This is the magnetic core of a 1000/5 A metering transformer, class 0.2S at 50 Hz. The customer winds 200 turns round its case and passes a busbar through the middle.

At rated load it must induce 10 mV per turn. Tested with one turn, it may take at most 60 mA for 1.5 mV and 250 mA for 20 mV. To protect the meter it must saturate before 50 mV per turn.

It lives in a closed plastic case whose room runs from radius 49.25 to 60.75 mm and is 22 mm high. Soft pads carry it there, and it must stay at least 0.5 mm clear of every wall. Mass at most 420 g. Working range -40 to 130 C. Yearly need: 20,000.

Low excitation calls for very high permeability and a flux path with no gap, so the core is an uncut ring wound from nanocrystalline iron ribbon.

The ring is 100 mm in the bore, 120 mm outside and 20 mm high, which leaves 0.75 mm to each wall and 1 mm to each floor. The height is a stock ribbon width, so the ribbon needs no slitting.

Of the 10 x 20 mm section, about 75 % is metal: 150 mm2. That gives 4.44 x 50 x 150e-6 = 33 mV per turn at 1 T. Rated load then works at 0.3 T, and saturation near 1.2 T comes at 40 mV, below the 50 mV limit. The mass is 69.1 cm3 x 0.75 x 7.25 = 376 g.

The ribbon is wound on a mandrel, spot-welded at both ends and then crystallised in a furnace. That order matters: annealed ribbon is too brittle to wind. The furnace recipe has to be proved against the excitation limits.

The part in OpenSCAD (millimetres):

```openscad
// Core. Ribbon wound on a mandrel, spot-welded at both ends and annealed.

$fn = 180;

core_id = 100;
core_od = 120;
core_h = 20;

eps = 0.01;

module core() {
    // all turns as one solid
    difference() {
        cylinder(d = core_od, h = core_h);
        translate([0, 0, -eps])
            cylinder(d = core_id, h = core_h + 2 * eps);
    }
}

core();
```
